A zoom camera of 240 g needs a ball-shaped housing that tilts from 20 degrees below level to straight up, and stays put when its small motor is off. All sizes are from the tilt axis, at the middle. The lens axis lies 18 mm above; the camera's back is 40 mm behind, with two M3 threads 28 mm apart, 10 mm above the axis. A round face, 102 x 3 mm, is glued to the camera, ends 52 mm in front and draws out with it. The yoke's cheeks stand 59 mm to each side, in a hollow of 76 mm radius. An M8 stub screws in from the left; on the right an M15 x 1 stub takes an 18 mm nut inside. A 5 mm pin in the left cheek, 40 mm above the axis, reaches to 55 mm and must end the tilt. A 6 x 3 mm magnet sits flush in the ball's right side, 30 mm above the axis, for a sensor on the right cheek. Ten are built yearly, for outdoor use.

The hollow shape with inner seats can't be moulded at this volume. Sintered PA12 needs no supports inside, and is tough enough for thin walls. Paint shields it from sun and rain.

The ball is 150 mm across, 1 mm clear of the hollow, with flats at 58 mm. The shell is 4 mm thick and the sides 9 mm, to hold an M8 insert on the left and a hexagonal pocket for the nut on the right. The face sits in a 102.4 mm recess. Two screws from behind hold the camera, so it draws out forward. Left open, the 0.2 mm gap round the face would let rain in when the camera looks up, and the ball has no drain. So narrow a gap takes no bead, so a bevel at the recess's mouth widens it to 1.5 mm at the front. Once the camera is in, soft silicone of a neutral cure, which gives off no acid, fills the bevel flush. It is cut to draw the camera out, and laid anew afterwards.

The camera lies above the axis and the cut front leaves the ball heavy behind. A solid chin, low in front, counters both; the balance is to be tested.

A groove 6 mm wide and 4 mm deep runs round the left flat at 40 mm radius. The pin meets its ends 1.7 degrees beyond the tilt range. Shallow cooling grooves cross the crown.

CAD program (build123d, mm):

```python
"""Camera ball. The tilt axis runs along x, 1625 above the origin (TILT_Z); the front is toward -y, the left is +x."""

from build123d import *

UP = (0, 0, 1)
LEFT = (1, 0, 0)
RIGHT = (-1, 0, 0)
FRONT = (0, -1, 0)
REAR = (0, 1, 0)
CUT = Mode.SUBTRACT
WALL = 3  # thickness of the face, and depth of its recess
CLEAR = {2.2: 2.6, 2.5: 2.9, 3: 3.4, 4: 4.5, 5: 5.5, 6: 6.6, 8: 9, 10: 11}
INSERT_HOLE = {6: 8, 8: 9.7}  # holes for heat-set inserts, by thread; the knurl melts into the wall
BEARINGS = {"6205": (25, 52, 15), "6000": (10, 26, 8), "6804": (20, 32, 7), "6802": (15, 24, 5), "688": (8, 16, 5)}
TILT_Z = 1625
BALL_D = 150
BALL_X = 58
FACE_Y = -52
FACE_D = 102
BEAD = 1.5  # width at the front, and depth, of the silicone round the face
TILT_RANGE, TILT_OVERRUN = (-20, 90), 1
TILT_PIN_R = 40
TILT_GROOVE = (6, 4)
ZOOM_SEAT, BALANCE_FLOOR = (48, 18), 48


def site(point=(0, 0, 0), z=UP, x=None):
    """A place whose z axis points along z; its x axis is level unless given."""
    z = Vector(z).normalized()
    return Plane(point, x or (LEFT if abs(z.Z) > 0.999999 else Vector(UP).cross(z)), z).location


def axis_of(place):
    return Plane(place).z_dir


def grid(width, length, z=0, way=UP):
    """The corners of a rectangle, or the ends of a line if one size is 0."""
    return [site((x, y, z), way) for x in sorted({width / 2, -width / 2}) for y in sorted({length / 2, -length / 2})]


def on(parents, places):
    return [parent * place for parent in parents for place in places]


def lift(places, height):
    return on(places, [Pos(0, 0, height)])


HERE = [Location()]
TILT_ENDS = [site((0, 0, TILT_Z), way, UP) for way in (LEFT, RIGHT)]
ZOOM_SCREWS = on([site((0, 46, TILT_Z + 10), REAR)], grid(28, 0))
TILT_MAGNET = site((-BALL_X, 0, TILT_Z + 30), RIGHT)


def block(x0, x1, y0, y1, z0, z1, mode=Mode.ADD, at=HERE):
    with Locations(*on(at, [Pos((x0 + x1) / 2, (y0 + y1) / 2, (z0 + z1) / 2)])):
        Box(abs(x1 - x0), abs(y1 - y0), abs(z1 - z0), mode=mode)


def rod(diameter, z0, z1, at=HERE, mode=Mode.ADD):
    with Locations(*lift(at, (z0 + z1) / 2)):
        Cylinder(diameter / 2, abs(z1 - z0), mode=mode)


def bore(diameter, z0, z1, at=HERE):
    rod(diameter, z0, z1, at, CUT)


def raised(sketch, z0, z1, at, mode):
    for place in lift(at, z0):
        extrude(place * sketch, amount=z1 - z0, dir=axis_of(place), mode=mode)


def pad(width, length, radius, z0, z1, at=HERE, mode=Mode.ADD):
    with BuildSketch() as outline:
        if 2 * radius < length:
            RectangleRounded(width, length, radius)
        else:
            SlotOverall(width, length)
    raised(outline.sketch, z0, z1, at, mode)


def hexagon(flats, z0, z1, mode=Mode.ADD, at=HERE):
    with BuildSketch() as outline:
        RegularPolygon(flats / 2, 6, major_radius=False)
    raised(outline.sketch, z0, z1, at, mode)


def ball_body(inset, flat=None):
    with BuildPart() as body:
        Sphere(BALL_D / 2 - inset, rotation=(0, 90, 0))
        Box(2 * (flat or BALL_X - inset), 200, 200, mode=Mode.INTERSECT)
    return body.part


TRUNNION_NUT = (18, BALL_X - 7)

face = [site((0, FACE_Y, TILT_Z), FRONT)]
with BuildPart() as ribs:  # cooling grooves over the crown
    block(-1.2, 1.2, -28, 45, TILT_Z + 40, TILT_Z + 80, at=[Pos(x, 0) for x in range(-30, 31, 6)])
    with Locations((0, 0, TILT_Z)):
        add(ball_body(1.5), mode=CUT)
with BuildPart() as room:
    with Locations((0, 0, TILT_Z)):
        add(ball_body(4, BALL_X - 9))
    pad(*ZOOM_SEAT, 3, 40, 80, [site((0, 0, ZOOM_SCREWS[0].position.Z), REAR)], CUT)  # the zoom block's seat
    block(-60, 60, -80, 0, TILT_Z - 80, TILT_Z - BALANCE_FLOOR, CUT)  # a solid chin balances the zoom block
    block(-60, 60, -80, FACE_Y + 6, TILT_Z - 80, TILT_Z + 80, CUT)
with BuildSketch() as groove:  # its ends meet the stop pin
    with BuildLine(mode=Mode.PRIVATE):
        sweep = CenterArc((0, 0), TILT_PIN_R, TILT_RANGE[0] - TILT_OVERRUN, TILT_RANGE[1] - TILT_RANGE[0] + 2 * TILT_OVERRUN)
    SlotArc(sweep, TILT_GROOVE[0])
with BuildPart() as part:
    with Locations((0, 0, TILT_Z)):
        add(ball_body(0))
    split(bisect_by=Plane(face[0]), keep=Keep.BOTTOM)
    add([room.part, ribs.part], mode=CUT)
    bore(FACE_D + 0.4, -WALL, 0, face)
    with Locations(*lift(face, -BEAD / 2)):  # bevel for the silicone, which is laid once the camera is in
        Cone(FACE_D / 2, FACE_D / 2 + BEAD, BEAD, mode=CUT)
    bore(FACE_D - 8, -8, 0, face)
    bore(INSERT_HOLE[8], BALL_X - 10, BALL_X, TILT_ENDS[:1])
    bore(BEARINGS["6802"][0] + 0.2, BALL_X - 10, BALL_X, TILT_ENDS[1:])
    hexagon(TRUNNION_NUT[0] + 0.4, BALL_X - 10, TRUNNION_NUT[1], CUT, TILT_ENDS[1:])
    raised(groove.sketch, BALL_X - TILT_GROOVE[1], BALL_X, TILT_ENDS[:1], CUT)
    bore(6.2, -3, 0, [TILT_MAGNET])
    bore(CLEAR[3], -7, 0, ZOOM_SCREWS)
    bore(7, 0, 35, ZOOM_SCREWS)

result = part.part
```
